Two interchangeable rotors of a small centrifuge fit one hub. Design its body, around a given brass core. Heights count from the core's foot; nothing may go lower.
- The core is knurled, 8 mm across and 10 mm high, with a groove 7 mm across from 6.5 to 8 mm. Its M3 set screw goes in from the side at 2.6 mm and must stay within reach of a key.
- The rotors' socket narrows by 10° a side, from its mouth at 1.5 mm to an edge at 10.5 mm, where it is 16 mm across. Two opposite flats narrow likewise and are 14.2 mm apart at that edge.
- Above the edge, midway between the flats, there are openings 6.4 mm wide and 2.5 mm high.
- The rotor must run centred, at one height, at 7000 rpm. Torque stays below 50 N mm, even in braking.
- A straight pull of at most 15 N, without tools, takes it off.
- Yearly need: 20,000. Expect 5 to 40 °C, water and 70% ethanol.

One small body has to centre a rotor, drive it and let it go by hand. A cone of 10° a side, matched to the socket, centres the rotor and sets its height. The two flats only drive, so they have 0.15 mm of play each and cannot push the rotor off centre.

Two sprung fingers hold it down. Their barbs have 45° flanks that stay bent in by 0.22 mm on the socket's edge, which draws the rotor onto the cone. Spinning throws the fingers outward, so they hold harder. To let the rotor pass, each 1.35 mm finger bends 0.7 mm over a length of 9.2 mm: 1.5 x 1.35 x 0.7 / 9.2² = 1.7% strain, which acetal bears repeatedly. I estimate a pull of 12 N, to be tested.

The body is injection moulded round the core and grips its knurl and groove. The space outside the fingers is open below, so the lower mould half reaches the barbs without slides. A 3.5 mm notch admits the key; its twin opposite keeps the balance.

CAD program (CadQuery, mm):

```python
"""Hub."""

from math import radians, tan
import cadquery as cq

DRAFT = 1
FINE_DRAFT = 0.6
HUB_Z = 78
HUB_H = 10
HUB_FLOOR = 1.8
SOCKET_TOP = 88.5
SOCKET_R, SOCKET_FLAT, SOCKET_BOSS_R, TAPER, FLAT_PLAY, LEAD_IN = 8, 7.1, 11.3, 10, 0.15, 0.7
FINGER_R, FINGER_W, FINGER_T, FINGER_TIP, FINGER_GAP = 7.7, 4.4, 1.35, 2, 1.3
BARB, BARB_PRELOAD, BARB_ANGLE = 0.7, 0.22, 45  # over the socket's edge; bent so far when seated; flank to the axis
EDGE_Z = SOCKET_TOP - HUB_Z
CREST_Z = EDGE_Z + (BARB - BARB_PRELOAD) / tan(radians(BARB_ANGLE))
CORE_D, CORE_L, CORE_GROOVE, GROOVE_Z, SET_SCREW_Z = 8, HUB_H, (7, 1.5), 6.5, 2.6


def tube_shape(outside, inside, length):
    return cq.Workplane().circle(outside / 2).circle(inside / 2).extrude(length)


def make_core_seat():  # the core's outside, with its groove
    groove = tube_shape(CORE_D + 1, *CORE_GROOVE).translate((0, 0, GROOVE_Z))
    return cq.Workplane().circle(CORE_D / 2).extrude(CORE_L).cut(groove)


def socket(top, play=0):
    """The cone that centres a rotor, from the hub's foot up to top. Only its two driving flats have play."""
    low, high = ((SOCKET_TOP - z) * tan(radians(TAPER)) for z in (HUB_Z, top))
    height = top - HUB_Z
    plane = cq.Workplane("YZ", origin=(0, 0, HUB_Z))
    cone = (
        plane.polyline([(0, 0), (SOCKET_R + low, 0), (SOCKET_R + high, height), (0, height)])
        .close()
        .revolve(360, (0, 0, 0), (0, 1, 0))
    )
    foot, head = SOCKET_FLAT + low - play, SOCKET_FLAT + high - play
    flats = (
        cq.Workplane("YZ", origin=(0, 0, HUB_Z))
        .polyline([(-foot, 0), (foot, 0), (head, height), (-head, height)])
        .close()
        .extrude(2 * SOCKET_R, both=True)
    )
    return cone.intersect(flats)


def key_notches():
    """The way to the set screw, and its twin for balance."""
    height = SET_SCREW_Z + 1.8
    foot = 3.5 / 2
    head = foot - height * tan(radians(DRAFT))
    return (
        cq.Workplane("XZ")
        .polyline([(-foot, 0), (foot, 0), (head, height), (-head, height)])
        .close()
        .extrude(SOCKET_BOSS_R, both=True)
    )


crest, back, top = SOCKET_R + BARB, FINGER_R - FINGER_T, EDGE_Z + FINGER_TIP
between = (
    cq.Workplane("XZ")
    .polyline([(0.1 - back, HUB_FLOOR), (back - 0.1, HUB_FLOOR), (back + 0.1, top), (-back - 0.1, top)])
    .close()
    .extrude(crest, both=True)
    .edges("|Y")
    .edges("<Z")
    .fillet(0.4)
)
fingers = (
    cq.Workplane("XZ")
    .polyline([
        (0, 0),
        (FINGER_R - 0.1, 0),
        (FINGER_R, CREST_Z - (crest - FINGER_R) / tan(radians(BARB_ANGLE))),
        (crest, CREST_Z),
        (crest, CREST_Z + 0.3),
        (FINGER_R - 0.2, top),
        (0, top),
    ])
    .close()
    .revolve(360, (0, 0, 0), (0, 1, 0))
    .cut(between)
    .intersect(cq.Workplane().rect(20, FINGER_W).extrude(15, taper=FINE_DRAFT))
)

# behind and beside the fingers
gap_r = back - FINGER_GAP / 2
gap_head = (FINGER_GAP + 0.1) / 2
gap_foot = gap_head - HUB_H * tan(radians(FINE_DRAFT))
behind = (
    cq.Workplane("XZ")
    .polyline([
        (gap_r - gap_foot, HUB_FLOOR),
        (gap_r + gap_foot, HUB_FLOOR),
        (gap_r + gap_head, HUB_FLOOR + HUB_H),
        (gap_r - gap_head, HUB_FLOOR + HUB_H),
    ])
    .close()
    .revolve(360, (0, 0, 0), (0, 1, 0))
    .cut(cq.Workplane().box(5.6, 30, 30))
)
beside = (
    cq.Workplane()
    .rect(30, FINGER_W + 2)
    .extrude(HUB_H, taper=-FINE_DRAFT)
    .cut(cq.Workplane().cylinder(30, gap_r))
)
room = behind.union(beside)

hub = (
    socket(HUB_Z + HUB_H, FLAT_PLAY)
    .translate((0, 0, -HUB_Z))
    .faces(">Z")
    .edges()
    .chamfer(LEAD_IN)
    .cut(room)
    .cut(key_notches())
    .union(fingers)
    .cut(make_core_seat())
)

result = hub
```
